The film brake of a wrapping robot is set by a knob, whose threaded stud squeezes a compression spring against the brake shoe. A small piece is needed between stud and spring. All distances are in mm from the face of the post that carries the knob, toward the shoe, with the knob at mid-setting.

- Stud: M10 with a locking patch, its end at 16.3.
- Spring: 25 outside, 19.4 inside, its near end at 11.
- The piece turns and travels with the knob, 6 either way. On the way out it must meet the post and so end the travel.
- To stay clear of the shoe's spring guide, nothing may reach beyond 27.5.
- Force: up to 200 N.
- One per machine, 600 machines a year.

The piece centres the spring, carries its end and holds on to the stud, so a flanged plug does it all. The flange is 25 mm across, like the spring, and 5 mm thick. Its back is 6 mm from the post at mid-setting, which makes it the outer stop of the knob.

A 17 mm spigot goes 16 mm into the spring. It has 1.2 mm of play all round, so the coils don't bind on it as they shorten. It ends at 27 mm, just inside the limit set by the shoe's guide.

The M10 thread is blind and 12 mm deep. The stud enters by a little over 10 mm, almost seven turns, without reaching the bottom. Its locking patch makes the piece turn with it, and keeps it from unscrewing when the flange meets the post. The thread runs through the flange into the spigot, which saves length.

Free-cutting steel suits a small turned part with a thread. It is turned from bar, tapped, parted off and zinc plated.

CAD program (build123d, mm):

```python
"""Spring cup. z = 0 is the flange's face under the spring, 11 mm from the post at mid-setting; z points toward the post."""

from build123d import *

def outline(corners, radius=0):
    """A polygon, with its corners rounded."""
    with BuildSketch(mode=Mode.PRIVATE) as sketch:
        with BuildLine():
            FilletPolyline(*corners, radius=radius, close=True) if radius else Polyline(*corners, close=True)
        make_face()
    return sketch.sketch if sketch.sketch.faces()[0].normal_at().Z > 0 else Sketch([-sketch.sketch.faces()[0]])


def steps(sections, edge=0.5):
    """The outside of a turned piece as (diameter, z) points, from sections (diameter, from, to), with its outer corners chamfered."""
    points = []
    for k, (d, z0, z1) in enumerate(sections):
        before = sections[k - 1][0] if k else 0
        after = sections[k + 1][0] if k + 1 < len(sections) else 0
        points += [(d - 2 * edge, z0), (d, z0 + edge)] if d - before > 3 * edge else [(d, z0)]
        points += [(d, z1 - edge), (d - 2 * edge, z1)] if d - after > 3 * edge else [(d, z1)]
    return points


def blind(d, depth, z, way):
    """A drilled and tapped hole in the end face at z, as (diameter, z) points; way: -1 if it goes down."""
    core = d - PITCH[d]
    drilled = depth + 3 * PITCH[d]
    points = [(d, z), (d, z + way * depth), (core, z + way * depth), (core, z + way * drilled), (0, z + way * (drilled + 0.3 * core))]
    return points[::way]


PITCH = {3: 0.5, 4: 0.7, 5: 0.8, 6: 1, 8: 1.25, 10: 1.5, 12: 1.75, 16: 2}
CUP_FLANGE = 5
outside = steps([(17, -16, 0), (25, 0, CUP_FLANGE)])
inside = blind(10, 12, CUP_FLANGE, -1)

inside = list(inside)
if not inside or inside[0][1] > outside[0][1]:
    inside.insert(0, (0, outside[0][1]))
if inside[-1][1] < outside[-1][1]:
    inside.append((0, outside[-1][1]))
with BuildPart() as piece:
    with BuildSketch(Plane.XZ):
        add(outline([(d / 2, z) for d, z in [*outside, *inside[::-1]]]))
    revolve(axis=Axis.Z)

result = piece.part
```
